Right half of a toy loader's stick, split lengthwise. Datum: the elbow, x forward, y up, z right from the seam.

The boom's head, 21 wide, lies in the stick. Its back lies on the line through (−15, 3.7) and (1, 6.7), its front on the line through (7, 2.5) and (4.5, −8.5). The stick turns from −5.8° to +18.5° and stops on the boom. The elbow's 4 mm pin stays with the stick and ends at z = 13.2. Another, at (−11, 15.5), ends at 11.8 and carries a rod end 6.6 wide. Both have ribs for 4.1 holes.

The bucket's cylinder hangs at (16.6, 10.5): cap 15.1 across, 4 mm trunnions from z = 8.1 to 10.3, push 127 N, half on this side. Its 4 mm hose leaves at the rear and rises just ahead of the second pin; its rod runs forward to the bucket, which hinges on a turning 4 mm pin at (71, 10.5) between lugs whose faces are at z = 20.8. The bucket turns from −24.5° to +93° and stops on the stick's tip: dumped, its back lands on the underside; curled, its rod lugs land on the top.

The left half has a round 3 mm socket at (22, −1.7), and at (38, −3.1) and (62, 1.7) slots 3 mm wide and 3.4 mm long that point at it. Wet use; 60,000 a year.

Three widths follow from the neighbours. The body is 15.5 mm deep from the seam, so that it can fork over the boom's head with 0.25 mm of room. The horn behind the elbow needs only 13 mm. The nose widens to 20.5 mm, 0.3 mm short of the bucket's lug, which steadies the bucket on a long hinge.

It is an ABS shell with walls of 1.5 mm, moulded along z with a stepped parting. The top is open for the cylinder. Its trunnion sits in a boss: 63.5/(4×1.7) = 9.3 MPa on the short stub, which ABS carries.

The elbow's pin presses into a blind 4.1 mm hole, 13.2 mm from the seam, so nothing shows outside. The horn's pin has a similar socket. The hinge pin turns, so its bore is 4.3 mm. The fork's rear edge lands on the boom's back when the stick is up, and a thick web lands on the boom's front when it is down. Three pegs join the halves.

The model, in build123d:

```python
"""Right stick half."""

from functools import cache
from math import atan2, cos, degrees, radians, sin
from build123d import *

WALL = 1.5
DRAFT, RIB_DRAFT, SHUT_OFF = 1.0, 0.7, 3
COVE = WALL / 2
TIGHT, PLAY = 0.1, 0.3  # on the diameter: a knurl's ribs over their hole and its core under it; running
CREST = 0.15  # width of a knurl's rib, as a share of its hole
LEAD = 0.3  # lead-in chamfer
GATE_FLAT = 0.4  # keeps a gate mark off a running face
GATE_WELL = (1.8, 0.5)  # takes the gate mark on a pin's end, in the floor of its socket: across, deep
PEG, PEG_LENGTH, POST, BOSS, SLOT_PLAY = 3, 3.2, 3.7, 5.4, 0.4
PIN, PIN_LENGTH = 4, 23.6
PIN_KNURL = 3
ARM_PIN_LENGTH = 26.4
BORE = PIN + PLAY
PIN_SEAT = PIN + TIGHT
BAY_HALF = 8.3
STUB_Y = 10.3
ROD_END_WIDE = 6.6
STICK_AT = (81, 120.5)
BUCKET_AT = (152, 131)
BOOM_HALF = 10.5
STICK_HALF, HORN_HALF, NOSE_HALF = 15.5, 13, 20.5
STICK_NOSE = (BUCKET_AT[0] - STICK_AT[0], BUCKET_AT[1] - STICK_AT[1])
HORN_PIN, HORN_D, BUCKET_EAR = (-11, 15.5), 10.6, (16.6, 10.5)
STICK_OUTLINE = [(-6, 3.5), (-5.5, -3.5), (-1, -6.5), (9.5, -9.5), (56, -4), (56, 11), (17, 11.3), (-0.7, 10)]
STICK_ROOM = [(-4.4, 2.9), (-4.1, -2.7), (-0.4, -5.1), (9.6, -8), (53, -2.8), (56.5, -0.8), (56.5, 9.5), (17, 9.8), (0.1, 8.5)]  # it runs on into the nose
HORN_OUTLINE = [(-13.4, 10.9), (-6.5, 5.2), (-3, 5.2), (-3, 6), (25, 6), (25, 11), (19.5, 14, 8), (0, 17.8, 20), (-10, 20.6)]
NOSE_OUTLINE = [(52.5, -3.4), (72, 0.8), (75.5, 0.9), (74.8, 11.6), (52.5, 11.6)]  # curled, the bucket's rod lugs land on its top; dumped, the bucket's back on its chin
KNUCKLE_D = 7.6
STICK_FORK = [(-20, -14), (15.9, -14), (14.4, -3), (8.4, 8.5), (-2.9, 9.4), (-4.1, 7.4), (-20, 9.75)]  # its heel stops on the boom's back
STICK_STOP = [(5.3, -6.7), (5.9, -3), (7.6, -3.2), (8, -7), (16, -7), (16, -8.4), (9.5, -9.2), (5.3, -8)]  # lowered, it lands on the boom's front
STICK_CHANNEL = [(-5, 6), (50, 6), (50, 25), (-5, 25)]
HORN_ROOM = [(-2.5, 7), (13, 7), (13, 13.6), (-0.4, 16.3, 40), (-6, 17.9), (-6, 9.2)]
STICK_ROOMS = [(STICK_FORK, BOOM_HALF + 0.25), (STICK_CHANNEL, 9.4), (HORN_ROOM, HORN_HALF - WALL)]
ROD_END_GAPS, ROD_END_GAP = [[(-20, 7), (-4, 7), (-4, 25), (-20, 25)], [(49, 8), (66, 8), (66, 6), (95, 6), (95, 25), (49, 25)]], ROD_END_WIDE / 2 + 0.4
STICK_POSTS = [(22, -1.7), (38, -3.1), (62, 1.7)]
STICK_PANEL = [(-3.2, 2.8, 1), (0.8, 7.8, 1), (49.5, 8.8, 1), (49.5, -2.4, 1), (9.8, -7.2, 1), (-2.6, -3, 1)]
STICK_RIVETS = [(-0.8, 2.8), (14.5, 6.2), (47, 6.5), (24, -3)]
HORN_PANEL = [(-10.6, 18.3, 1), (7, 14.6, 1), (7, 12.1), (-0.8, 11.4), (-4.6, 8.6, 1), (-10, 13.4, 2)]
HORN_RIVETS = [(-8.7, 16), (4.6, 13.5), (-4.3, 10.8)]
STICK_HOLE = (45, -0.8)
NOSE_PANEL, NOSE_VENTS = (55, 70, 4.4, 10), (55.5, 5, 2.6)
NOSE_RIVETS = [(x, y) for x in (56.6, 66) for y in (5.8, 8.6)]


def sketch(plane, *figures, inset=0):
    """Figures joined into one outline: a list of corners (x, y, radius if rounded), or a disc (x, y, diameter)."""
    with BuildSketch(plane) as outline:
        for figure in figures:
            if isinstance(figure, tuple):
                with Locations(figure[:2]):
                    Circle(figure[2] / 2)
                continue
            with BuildSketch():
                Polygon(*[c[:2] for c in figure], align=None)
                for c in figure:
                    if len(c) == 3:
                        fillet(vertices().sort_by_distance(c[:2])[0], c[2])
        if inset:
            offset(amount=-inset, kind=Kind.INTERSECTION)
    return outline.sketch


def box(x0, x1, y0, y1, r=0):
    return [(x, y, r) if r else (x, y) for x, y in ((x0, y0), (x1, y0), (x1, y1), (x0, y1))]


def discs(places, d):
    return [(x, y, d) for x, y in places]


def level(z):
    return Plane.XY.offset(z)


def polar(r, angle, centre=(0, 0)):
    return centre[0] + r * cos(radians(angle)), centre[1] + r * sin(radians(angle))


def pad(outline, depth, draft=DRAFT, mode=Mode.ADD):
    """An extrusion whose sides lean in by the draft as it goes."""
    bodies = []
    for face in outline.faces():
        way = face.normal_at() * (1 if depth > 0 else -1)
        body = Solid.extrude(face, way * abs(depth))
        if draft:
            body = body.draft([f for f in body.faces() if abs(f.normal_at().dot(way)) < 0.01], Plane(face.center(), z_dir=way), draft)
        bodies.append(body)
    add(bodies, mode=mode)


def pocket(outline, depth, draft=DRAFT):
    pad(outline, depth, draft, Mode.SUBTRACT)


def at_height(z):
    """Picks the edges that lie level at that height."""
    return lambda edge: all(abs((edge @ t).Z - z) < 0.001 for t in (0, 0.5, 1))


def coved(room, mouth, r=COVE):
    """Takes a room out of a piece and leaves its corners round: every edge but those of its mouth, which lies at that height."""
    add([cell.fillet(r, cell.edges().filter_by(at_height(mouth), reverse=True)) for cell in room.solids()], mode=Mode.SUBTRACT)


def hollow(outline, depth, draft=DRAFT, r=COVE):
    """A pocket with round corners."""
    with BuildPart(mode=Mode.PRIVATE) as room:
        pad(outline, depth, draft)
    coved(room.part, outline.faces()[0].center().Z, r)


def turned(profile, planes=(Plane.XY,), mode=Mode.ADD):
    """A profile (radius, height) revolved about the z axis of each plane."""
    body = Solid.revolve(sketch(Plane.XZ, profile).face(), 360, Axis.Z)
    add([body.moved(Location(plane)) for plane in planes], mode=mode)


def spots(plane, places):
    return [plane.shift_origin(plane.from_local_coords(place[:2])) for place in places]


@cache
def knurl(hole, low, high):
    """Four crush ribs for that hole, on a core that slips in it; along z, with a lead-in at the top."""
    r = (hole + TIGHT) / 2
    with BuildPart(mode=Mode.PRIVATE) as ribs:
        pad(sketch(level(low), (0, 0, hole - TIGHT), [polar(r + CREST * hole / 2, a) for a in range(0, 360, 90)]), high - low, 0)
        turned([(0, low), (r, low), (r, high - LEAD - TIGHT), (r - TIGHT - LEAD, high), (0, high)], mode=Mode.INTERSECT)
    return ribs.part.solid()


def pegs(plane, places, hole=PEG, length=PEG_LENGTH, root=0.3):
    """Knurled press pegs for that hole, standing on the plane."""
    add([knurl(hole, -root, length).moved(Location(spot)) for spot in spots(plane, places)])


def holes(plane, places, d, depth):
    pocket(sketch(plane, *discs(places, d)), depth, 0)


def bores(z, places, towards=0):
    """Running bores along z, to size at that height and drafted open from there."""
    pocket(sketch(level(z), *discs(places, BORE)), towards - z, -RIB_DRAFT)


def dowels(places, roof, male, datum=None):
    """Posts from a half shell's wall to its seam: pegs on one half; on the other one round socket, and slots that point at it."""
    pad(sketch(level(0), *discs(places, POST if male else BOSS)), roof + 0.2, -DRAFT)
    x0, y0 = datum = datum or places[0]
    ways = {(x, y): degrees(atan2(y - y0, x - x0)) for x, y in places}
    if male:
        for place, way in ways.items():
            pegs(Plane((*place, 0), x_dir=(*polar(1, way + 90), 0), z_dir=(0, 0, -1)), [(0, 0)])
    else:
        r, grip = PEG / 2, PEG_LENGTH - LEAD
        turned([(0, 0), (r, 0), (r, grip), (r - 0.1, grip + 1), (r - 0.4, roof - 0.5), (0, roof - 0.5)], spots(level(0), places), Mode.SUBTRACT)
        with BuildSketch(mode=Mode.PRIVATE) as slots:
            for place in [place for place in places if place != datum]:
                with Locations(place):
                    SlotOverall(PEG + SLOT_PLAY, PEG, ways[place])
        pocket(slots.sketch, PEG_LENGTH + 0.2, 0)


def rivets(z, places):
    pad(sketch(level(z), *discs(places, 1.4)), 0.4, 0)


def pin_sockets(places):
    """Blind sockets in which a pin bottoms, each with a well for its gate mark."""
    holes(level(0), places, PIN_SEAT, PIN_LENGTH / 2)
    holes(level(PIN_LENGTH / 2), places, *GATE_WELL)


def stick_half(male):
    """Origin on the elbow. It forks over the boom's head; the bucket cylinder lies in its open top."""
    roof, horn = STICK_HALF - WALL, (*HORN_PIN, HORN_D)
    pad(sketch(level(0), STICK_OUTLINE), STICK_HALF)
    chamfer(edges().group_by(Axis.Z)[-1], 0.7)
    pad(sketch(level(0), HORN_OUTLINE, horn), HORN_HALF)
    pad(sketch(level(0), NOSE_OUTLINE), NOSE_HALF)
    chamfer(edges().group_by(Axis.Z)[-1], 0.7)
    pad(sketch(level(0), (*STICK_NOSE, KNUCKLE_D)), NOSE_HALF)
    hollow(sketch(level(0), STICK_ROOM), roof)
    hollow(sketch(level(0), NOSE_OUTLINE, inset=WALL), NOSE_HALF - WALL)
    for cut, (outline, depth) in zip((pocket, pocket, hollow), STICK_ROOMS):
        cut(sketch(level(0), outline), depth, SHUT_OFF)
    pad(sketch(level(roof + 0.2), STICK_STOP), BAY_HALF - roof - 0.2, RIB_DRAFT)
    # bearing bosses
    pad(sketch(level(roof + 0.2), (0, 0, 7.4)), BOOM_HALF + 0.25 - roof - 0.2, RIB_DRAFT)
    pad(sketch(level(HORN_HALF - 0.5), (*BUCKET_EAR, 7)), BAY_HALF - HORN_HALF + 0.5, RIB_DRAFT)
    pad(sketch(level(roof + 0.2), box(BUCKET_EAR[0] - 3.6, BUCKET_EAR[0] + 3.6, BUCKET_EAR[1] - 3.6, BUCKET_EAR[1] + 1.4)), HORN_HALF - roof - 1, 0)
    pad(sketch(level(NOSE_HALF - 1), (*STICK_NOSE, KNUCKLE_D - 0.6)), 1 - NOSE_HALF, RIB_DRAFT)
    pocket(sketch(level(0), *ROD_END_GAPS), ROD_END_GAP, SHUT_OFF)
    dowels(STICK_POSTS[:2], roof, male)
    dowels(STICK_POSTS[2:], NOSE_HALF - WALL, male, STICK_POSTS[0])
    holes(level(0), [(0, 0)], PIN_SEAT, ARM_PIN_LENGTH / 2)
    pin_sockets([HORN_PIN])
    pocket(sketch(level(PIN_LENGTH / 2 - PIN_KNURL), (*HORN_PIN, PIN_SEAT)), PIN_KNURL - PIN_LENGTH / 2, -RIB_DRAFT)
    bores(STUB_Y + GATE_FLAT, [BUCKET_EAR], BAY_HALF - 1)
    bores(NOSE_HALF, [STICK_NOSE])
    # panels, rivets and vents
    pocket(sketch(level(STICK_HALF), STICK_PANEL), -0.3, 0)
    rivets(STICK_HALF - 0.3, STICK_RIVETS)
    pocket(sketch(level(HORN_HALF), HORN_PANEL), -0.3, 0)
    rivets(HORN_HALF - 0.3, HORN_RIVETS)
    holes(level(STICK_HALF), [STICK_HOLE], 2.6, -WALL)
    x, count, pitch = NOSE_VENTS
    pocket(sketch(level(NOSE_HALF), box(*NOSE_PANEL, 0.8), *[box(x + k * pitch, x + k * pitch + 1.2, -1 + 0.55 * k, 3.4) for k in range(count)]), -0.3, 0)
    rivets(NOSE_HALF - 0.3, NOSE_RIVETS)


with BuildPart() as half:
    stick_half(male=True)

result = half.part
```
